A pipette's thumb button must spin freely when down and turn the plunger shaft when pulled up 1.5 mm, and it must click into both heights. Design the part on the shaft that does this.

Zero is the floor of the shaft's hexagon socket, 5.1 mm across flats and 2.9 mm deep. An M2 screw from above, head 3.8 mm wide and 2 mm high, goes into the shaft. The button's cap rests on that head at 8.65 mm and brings down up to 30 N.

Inside the button are 18 upright pointed teeth, 0.7 mm wide, from 4.55 mm radius out to the wall, which is 5.7 mm in radius up to their points. Their points are at 3.35 mm when it is down, and its floor, with an 8.26 mm hole for the shaft, at 2 mm; the floor must meet this part when raised. Above them the wall, 6.47 mm in radius, has a ridge in to 6.17 mm, centred at 5.05 mm when down. Lifting should take 3 to 6 N; turning takes 15 N mm. We need 50,000 a year.

Two jobs meet here: a positive drive and a soft detent. Acetal springs well and wears little, so one moulding can do both.

A 5 mm hexagon plug, 3.5 mm long, stands on the socket's floor. Above it a disc carries ten downward splines in two groups of five, at the button's 18-tooth pitch. All are pointed, so they find their gaps from any angle. With the button down they clear its teeth by 0.2 mm; raised, they overlap by 1.3 mm.

Two curved arms, 1 mm thick and 1.7 mm high, end in nibs at 6.43 mm radius with 45° ramps. The ridge bends each by 0.26 mm. Over about 6.1 mm of arm that is 1% strain and about 1.4 N per arm, or roughly 4 N of lift with friction.

The thumb's 30 N arrives under the screw head, on 7.2 mm², as 4.2 MPa.

The model, in build123d:

```python
"""Clutch. Its origin is on the axis at the disc's underside, 3.5 mm above the socket's floor.

PLUG_Z (the socket's floor) and BUTTON_Z (the lowered button's foot) are heights above the foot of the pipette's handle.
"""

import math
from build123d import *

SOCKET_AF = 5
PLUG_Z = 112
BUTTON_Z = 111.5
SPLINES = 18
SPLINE_W = 0.7
CLUTCH_Z = 4
SPLINE_H = 1.45
CLUTCH_H = 3.15
NIB_Z = (SPLINE_H + CLUTCH_H) / 2
NIB_R = 6.43
CUT = Mode.SUBTRACT


def outline(*points):
    """A face through corners; a corner given as a list is a run of spline points."""
    runs = [p if isinstance(p, list) else [p] for p in points]
    edges = [Edge.make_spline([Vector(p) for p in run]) for run in runs if len(run) > 1]
    edges += [Edge.make_line(a[-1], b[0]) for a, b in zip(runs, runs[1:] + runs[:1])]
    return Face(Wire(edges))


def rise(face, z0, z1, taper=0, mode=Mode.ADD):
    """Extrudes a plan from one height to another."""
    return extrude(Pos(0, 0, z0) * face, abs(z1 - z0), (0, 0, z1 - z0), taper=taper, mode=mode)


def polar(r, angle):
    return r * math.cos(math.radians(angle)), r * math.sin(math.radians(angle))


def sector(r0, r1, a0, a1):
    arcs = [Edge.make_three_point_arc(*(polar(r, a) for a in (a0, (a0 + a1) / 2, a1))) for r in (r0, r1)]
    return Face(Wire([*arcs, *(Edge.make_line(polar(r0, a), polar(r1, a)) for a in (a0, a1))]))


def disc(r):
    return Face(Wire.make_circle(r))


def hexagon(flats):
    return outline(*(polar(flats / math.sqrt(3), 60 * k) for k in range(6)))


def splines(places, r0, r1, root, point):
    """Radial teeth at the given places, counted in pitches; their ends are pointed, so that they find their gaps."""
    half = SPLINE_W / 2
    shoulder = point - math.copysign(half, point - root)
    section = Plane.YZ.offset(r0) * outline((-half - 0.02, root), (half + 0.02, root), (half, shoulder), (0, point), (-half, shoulder))
    return extrude([Rot(0, 0, k * 360 / SPLINES) * section for k in places], r1 - r0 if point > root else r0 - r1)


plug, r = PLUG_Z - BUTTON_Z - CLUTCH_Z, 6
nib = outline((r - 0.1, NIB_Z - 0.58), (NIB_R, NIB_Z - 0.05), (NIB_R, NIB_Z + 0.05), (r - 0.1, NIB_Z + 0.58))
with BuildPart() as clutch:
    rise(hexagon(SOCKET_AF), plug, 0)
    chamfer(clutch.faces().sort_by(Axis.Z)[0].edges(), 0.3)
    rise(disc(4.35), 0, SPLINE_H)
    splines([k + side for side in (0, SPLINES / 2) for k in range(-2, 3)], 4.2, 5.5, SPLINE_H, 0.05)
    rise(disc(3.6), SPLINE_H, CLUTCH_H)
    for a in (0, 180):  # spring arms, each with a nib whose ramps stand at 45 degrees
        rise(sector(3.4, r, a + 25, a + 60), SPLINE_H, CLUTCH_H)
        rise(sector(r - 1, r, a + 60, a + 129), SPLINE_H, CLUTCH_H)
        revolve(Rot(0, 0, a + 118) * (Plane.XZ * nib), Axis.Z, 11)
    rise(disc(1.15), plug, CLUTCH_H, mode=CUT)

result = clutch.part
```
